Behind the front panel of a power unit, a breaker sits back from the opening through which a finger works its toggle, and this part must keep a 12 mm finger from live metal in between. Taking the breaker's axis and the panel's back face as datums, the opening is 47 mm wide and 37 mm high, centred at x -13.5. The breaker's nose, 45 x 36 mm, starts 28 mm behind the panel, and its wider body with the terminals starts at 47 mm. The panel offers M4 studs at x ±55, with collars 5.5 mm across at their roots; the part must be earthed through them.

The finger needs a closed well that ends round the breaker's nose. I fold one from 2 mm 5052-H32: 90 x 54 mm outside and 34 mm deep, so it stops 13 mm ahead of the breaker's body.

The back has a 47 x 38 mm hole, 1 mm clear of the nose all round. The nose reaches 4 mm into the well, so no edge of the hole lies open. Inside, the well is 86 x 50 mm and clears the panel's opening on every side.

Two walls fold with the feet, and the other two overlap them to close the corners without welding. The reliefs left at the back corners are about 5 mm, too small for a finger.

The feet have 6 mm holes, which pass over the studs' collars and let the feet lie flat. The pocket is powder coated black, with the feet masked for the earth contact.

CAD program (CadQuery, mm):

```python
"""Pocket."""

import cadquery as cq

POCKET_W, POCKET_H, POCKET_D, POCKET_CUT, POCKET_HOLE, CORNER_GAP = 90, 54, 34, (47, 38), 6, 0.4
T, BEND_R = 2, 2
FLANGE = 20
RELIEF = 5
INSET = 12


def pair(pitch, middle=0):
    return [middle - pitch / 2, middle + pitch / 2]


POCKET_HOLES = [(x, 0) for x in pair(POCKET_W + 2 * (INSET - T))]


def bend(body, corners, r):
    """Round the edges along z that stand at the corners, on both sides of x = 0."""
    return (
        body.edges("|Z")
        .filter(lambda e: (round(abs(e.Center().x), 3), round(e.Center().y, 3)) in corners)
        .fillet(r)
    )


def hat(width, height, length):
    """A hat section of chassis sheet along z, with its feet on y = 0."""
    outer, inner = width / 2, width / 2 - T
    half = [
        (inner, height - T),
        (inner, 0),
        (inner + FLANGE, 0),
        (inner + FLANGE, T),
        (outer, T),
        (outer, height),
    ]
    strip = (
        cq.Workplane("XY")
        .polyline(half + [(-x, y) for x, y in reversed(half)])
        .close()
        .extrude(length / 2, both=True)
    )
    strip = bend(strip, [(inner, height - T), (outer, T)], BEND_R)
    return bend(strip, [(inner, 0), (outer, height)], BEND_R + T)


pocket = hat(POCKET_W, POCKET_D, POCKET_H - 2 * (T + CORNER_GAP))
pocket = pocket.cut(
    cq.Workplane("XY")
    .pushPoints([(0, POCKET_D, z) for z in pair(POCKET_H)])
    .box(POCKET_W, 2 * RELIEF, 2 * RELIEF)
)

tray_w = POCKET_W - 2 * RELIEF
tray = (
    cq.Workplane("XY")
    .box(tray_w, POCKET_D, POCKET_H, centered=(True, False, True))
    .edges("|X and >Y")
    .fillet(BEND_R + T)
)
inside = (
    cq.Workplane("XY")
    .box(tray_w, POCKET_D - T, POCKET_H - 2 * T, centered=(True, False, True))
    .edges("|X and >Y")
    .fillet(BEND_R)
)
pocket = pocket.union(tray.cut(inside))

# these two walls close the corners
walls = (
    cq.Workplane("XY")
    .pushPoints([(0, 0, z) for z in pair(POCKET_H - T)])
    .box(POCKET_W, POCKET_D - RELIEF, T, centered=(True, False, True))
)
pocket = pocket.union(walls)

pocket = pocket.cut(cq.Workplane("XZ", origin=(0, POCKET_D, 0)).rect(*POCKET_CUT).extrude(T))
pocket = pocket.cut(
    cq.Workplane("XZ").pushPoints(POCKET_HOLES).circle(POCKET_HOLE / 2).extrude(-T)
)

result = pocket
```
